Three leads, two of 3.8 mm and one of 2 mm, run side by side up the outside of a robot's sloping side plate, and need a cover against knocks, ice and rain; 200 covers are needed a year. Taking the plate's outer face, centre line and lower edge as datum, the leads lie within 6.3 mm of the centre line and 6.5 mm of the face, and come out of a battery case whose edge is 143.5 up. At the top they enter a duct with a mouth 18 mm wide, whose level underside meets the plate 298.3 up and runs out to a corner 292.4 up and 21.9 out, where its upright outer face begins; the plate leans 15 degrees from upright.

A straight cover with one constant section along most of its length is quick to mill from 6061, profiled on its side and then grooved from below. It is 28 mm wide and 11 high, with a groove of 13 by 8.5 mm, which clears the leads and leaves 2.5 mm over them.

Near the top the outer face turns upright and the end is cut level, so the strip stands flush under the duct and closes against it with a gap of 0.2 mm. At the foot it stops 0.8 mm short of the battery case: water that gets into the groove leaves there and doesn't collect on the case's seal.

Eight M2.5 screws in the two side walls hold it. Their heads sit in 5 mm counterbores, all at 8 mm above the plate, so one length of screw does for the thick end too.

The model, in CadQuery:

```python
"""Cable strip. x runs across the plate from its centre line, y up the slope from its lower edge, and z out from its inner face, so the outer face is at z = PLATE_T."""

import math
import cadquery as cq

CLEAR = {2: 2.4, 2.5: 2.9, 3: 3.4, 4: 4.5, 5: 5.5, 6: 6.6, 8: 8.4}  # ISO 273
LEAN, FOOT_X = 15, 115.3
PLATE_T = 8
PLATE_TOP = 298
CASE_HIGH = 142
CASE_LIP = (CASE_HIGH + 1.5, 3)
STRIP_HALF, STRIP_T, STRIP_LOW, STRIP_TOP_Z = 14, 11, CASE_LIP[0] + 0.8, 290  # what runs down inside the strip leaves by the gap at its foot
STRIP_WAY = (13, 8.5)
STRIP_SCREWS = [(u, v) for u in (-10, 10) for v in (148, 222, 264, 282)]
STRIP_SEAT = 16
COVER_END = 68.5
SIN, COS = math.sin(math.radians(LEAN)), math.cos(math.radians(LEAN))


def on_plate(x, z):
    """How far up the plate and how far out from its inner face a point lies. Here x is level from the robot's middle, negative on this side, and z is the upright height above the inner face's lower edge."""
    return (x + FOOT_X) * SIN + z * COS, z * SIN - (x + FOOT_X) * COS


top = PLATE_T + STRIP_T
strip = (
    cq.Workplane("YZ")
    .polyline([
        (STRIP_LOW, PLATE_T),
        (STRIP_LOW, top),
        ((FOOT_X - COVER_END + top * COS) / SIN, top),
        on_plate(-COVER_END, STRIP_TOP_Z),
        ((STRIP_TOP_Z - PLATE_T * SIN) / COS, PLATE_T),
    ])
    .close()
    .extrude(STRIP_HALF, both=True)
    .cut(
        cq.Workplane("XY").box(
            STRIP_WAY[0], 2 * PLATE_TOP, PLATE_T + STRIP_WAY[1], centered=(True, False, False)
        )
    )
    .copyWorkplane(cq.Workplane("XY", origin=(0, 0, STRIP_SEAT + 20)))
    .pushPoints(STRIP_SCREWS)
    .cboreHole(CLEAR[2.5], 5, 20, depth=30)
)

result = strip
```
